Where a small pinion meets a large gear under a turntable, a finger could be drawn in. Guard the pinion.

Use the pinion's axis and the mounting plate's top as datum. The pinion is 40 across its tips and reaches from 9 to 31 above the plate. The wheel is 148 across its tips, centred at y −90, and lies from 20 to 32. The table turns directly above, from 32 up.

Under the 6 mm plate hangs the gearmotor. Four M4 screws hold it from above, at x ±24.75 with y −14.75 and y 34.75. The heads are 7.6 across. The motor's threads are 12 deep.

No load falls on the guard beyond a careless hand. Some grease will reach it. Forty a year, fitted after the pinion is on its shaft.

A sleeve round the pinion closes the nip, with a cut where the wheel enters. Its bore is 44, so 2 mm stay free round the tips. The cut is 152 across on the wheel's centre, again 2 mm clear. That is too little for a finger to enter beside the wheel.

The cut starts at 18, 2 below the wheel, and the sleeve is whole beneath. The wheel fills the cut only from 20 up, so a cut through the full height would leave a window 20 high and 31 wide, where a finger could reach the meshing teeth from below. The whole part of the sleeve clears by 3.5 the wheel's stop pin, which sweeps out to 62 from the wheel's centre. It also reaches under the wheel's rim, so pinion and guard must go on before the wheel is lowered into place, and the guard comes off only after the wheel.

The outside is 49. Two motor screws have their heads' inner edges 25 from the axis, so the sleeve just passes between them with a wall of 2.5. It is 29 high, 3 below the turning table.

A foot 3 thick reaches to the two screws away from the wheel, and these hold guard and motor together. At 16 long they still go 7 into the motor, and no extra holes are needed.

PA12 resists grease. Printed from powder, sleeve, foot and curved cut come out in one piece without a mould, which 40 a year could not repay.

The model, in FreeCAD:

```python
"""Nip guard. Wraps the turn pinion up to 2 from the wheel's tips and underside; the origin is under the pinion."""

import FreeCAD as App
import Part
from FreeCAD import Vector

MOTOR = (60, 80)
MOTOR_OFFSET = 10
MOTOR_BOLTS = 49.5
GEAR_MODULE = 2
TURN_PINION, TURN_WHEEL = 18, 72  # teeth
TURN_CENTRES = GEAR_MODULE * (TURN_PINION + TURN_WHEEL) / 2
NIP_GUARD, NIP_FOOT = (44, 49, 29), 3  # inside, outside, height
NIP_SILL = 18  # the sleeve is whole up to here, 2 below the wheel


def both(span, middle=0):
    return (middle - span / 2, middle + span / 2)


def drilled(d, points, depth):
    return [Part.makeCylinder(d / 2, depth, Vector(*p)) for p in points]


MOTOR_HOLES = [(a, b) for a in both(MOTOR_BOLTS, MOTOR_OFFSET) for b in both(MOTOR_BOLTS)]

inside, outside, high = NIP_GUARD
screws = [(b, a) for a, b in MOTOR_HOLES[2:]]

sleeve = Part.makeCylinder(outside / 2, high)

width, length = MOTOR[0] + 2, 32
foot = Part.makeBox(width, length, NIP_FOOT, Vector(-width / 2, screws[0][1] - 10 - length / 2, 0))
foot = foot.makeFillet(5, [e for e in foot.Edges if e.BoundBox.ZLength > NIP_FOOT / 2])

guard = sleeve.fuse(foot).removeSplitter()

holes = drilled(inside, [(0, 0, 0)], high) + drilled(4.8, [(x, y, 0) for x, y in screws], NIP_FOOT)
holes += drilled(GEAR_MODULE * (TURN_WHEEL + 4), [(0, -TURN_CENTRES, NIP_SILL)], high - NIP_SILL)
for hole in holes:
    guard = guard.cut(hole)

result = guard.removeSplitter()
Part.show(result)
```
